- Stiffens the free rear edge of a rib inside a boulder-clearing board.
- Datum: the lower end of that edge, at the board's foot plate.
- The edge is straight. It runs 370 back and 690 up, and ends at the lower edge of the board's back plate. The rib is 10 thick; end ribs are 12.
- The space behind the edge is open.
- Load: a 4 m boulder needs about 375 kN of push. If one rib takes it 380 below the back plate, some 240 kN of compression runs along this edge.
- Flooded with sea water; must not trap it.
- 36 needed a year.

Left plain, the rib's edge is a strip 783 mm long and 10 thick. Taken as a pin-ended strut, its slenderness is 271 and it buckles at about 28 MPa, long before the steel yields.

A flat bar across the edge cures that. It is S355, 100 wide and 12 thick, and as long as the edge. Sideways its slenderness is only 783 / 28.9 = 27. The bar alone carries 240 kN / 1,200 mm² = 200 MPa, and the rib beside it helps.

Centred on a rib, each half stands out 50 mm, about four thicknesses, so it does not buckle locally. On the rib at the board's tip it stands 88 mm to one side, about seven thicknesses, which is still stocky enough. A flat bar also leaves no pocket for water, as an angle or a channel could.

It is a plain rectangle with no holes, cut from plate and welded along the rib. One size suits all the ribs.

The part in build123d (millimetres):

```python
"""Rib flange."""

import math
from build123d import *

LIGHT = 10
THIN = 12
SKIN = 15
PLATE = 20
BOARD_BOTTOM = 420
BOARD_N = 700
FOOT_N = 320
BACK_Z = 1130
BACK_N = BOARD_N - LIGHT
RIB_FLANGE_W = 100


def outline(*points, mode=Mode.ADD):
    Polygon(*points, align=None, mode=mode)


def box(u0, u1, v0, v1, mode=Mode.ADD):
    outline((u0, v0), (u1, v0), (u1, v1), (u0, v1), mode=mode)


LOWER_PROFILE = [(SKIN, BOARD_BOTTOM + PLATE), (FOOT_N, BOARD_BOTTOM + PLATE), (BACK_N, BACK_Z)]

with BuildPart() as part:
    with BuildSketch():
        box(-RIB_FLANGE_W / 2, RIB_FLANGE_W / 2, 0, math.dist(*LOWER_PROFILE[1:]))
    extrude(amount=THIN / 2, both=True)

result = part.part
```
